- **Job:** corner post in the tower of a delivery robot, two in front and two behind. The tower holds two compartments; 12,000 posts a year.
- **Ends:** it stands on a 4 mm floor plate and carries a 2 mm roof plate 657 mm higher. One M5 x 16 screw enters each end on the axis.
- **Sideways M5 bolts, through the post's centre, heights from its foot:** front posts hold a door track at 185, 475 and 625 and a shelf at 314. Rear posts hold braces at 185 and 475 and the same shelf.
- **Access:** on the post's centre line, at 65, 155 and 255, a screwdriver must pass from back to front to reach door screws with 5.5 mm heads.
- **Load:** 25 N sideways at the top, its share of a push on the robot.
- **Room:** no more than 25 mm square.
- There is no welding shop.

Front and rear posts differ only in which sideways bolts they use. If I drill all four heights in every post, one part serves four places and can't be mixed up.

Stock 20 x 20 slotted profile in 6063-T6 suits this: it is straight, needs no tool of ours, and has a core hole ready for tapping. I saw it to 657 mm and tap both ends M5, 17 deep, enough for the 12 and 14 mm of screw that pass the plates.

Taken as a free cantilever over its whole 657 mm, the post is bent by 25 N with 16 N m. On a section modulus of about 700 mm³ that is 23 MPa.

The cross holes are 5.3 mm, a close fit on M5. The three screwdriver holes run the other way and are 6 mm, just over the screw heads, and they fall within the width of the profile's own slots.

The model, in CadQuery:

```python
"""Upright."""

import cadquery as cq

TOWER_Z, TOWER_T = 241, 4
TOWER_TOP = TOWER_Z + TOWER_T
PROFILE = 20
SHELF_BOLT_Z = 559
ROOF_Z = 902
BRACE_Z = (430, 720)
TRACK_BOLT_Z = (430, 720, 870)
DOOR_SCREW_Z = ((310, 400, 500), (615, 748, 880))

TAP_DRILL = {3: 2.5, 4: 3.3, 5: 4.2, 6: 5, 8: 6.8}

UPRIGHT_HOLES, UPRIGHT_BORE, UPRIGHT_ACCESS, UPRIGHT_THREAD = sorted({*TRACK_BOLT_Z, *BRACE_Z, SHELF_BOLT_Z}), 5.3, 6, 17


def upright_profile(length):
    """20 x 20 profile, slot 6."""
    profile = (
        cq.Workplane("XY")
        .rect(PROFILE, PROFILE)
        .circle(TAP_DRILL[5] / 2)
        .extrude(length)
        .edges("|Z and (>X or <X)")
        .fillet(1.5)
    )
    slot = (
        cq.Workplane("XY")
        .polyline([(4, -2.8), (6.7, -5.5), (8.2, -5.5), (8.2, -3.1), (11, -3.1), (11, 3.1), (8.2, 3.1), (8.2, 5.5), (6.7, 5.5), (4, 2.8)])
        .close()
        .extrude(length)
    )
    for angle in (0, 90, 180, 270):
        profile = profile.cut(slot.rotate((0, 0, 0), (0, 0, 1), angle))
    return profile


length = ROOF_Z - TOWER_TOP
thread = cq.Workplane("XY").circle(5 / 2).extrude(UPRIGHT_THREAD)
bolt_holes = (
    cq.Workplane("YZ")
    .pushPoints([(0, z - TOWER_TOP) for z in UPRIGHT_HOLES])
    .circle(UPRIGHT_BORE / 2)
    .extrude(PROFILE, both=True)
)
# a driver's way to the lower door's screws
access_holes = (
    cq.Workplane("XZ")
    .pushPoints([(0, z - TOWER_TOP) for z in DOOR_SCREW_Z[0]])
    .circle(UPRIGHT_ACCESS / 2)
    .extrude(PROFILE, both=True)
)

result = (
    upright_profile(length)
    .cut(thread)
    .cut(thread.translate((0, 0, length - UPRIGHT_THREAD)))
    .cut(bolt_holes)
    .cut(access_holes)
)
```
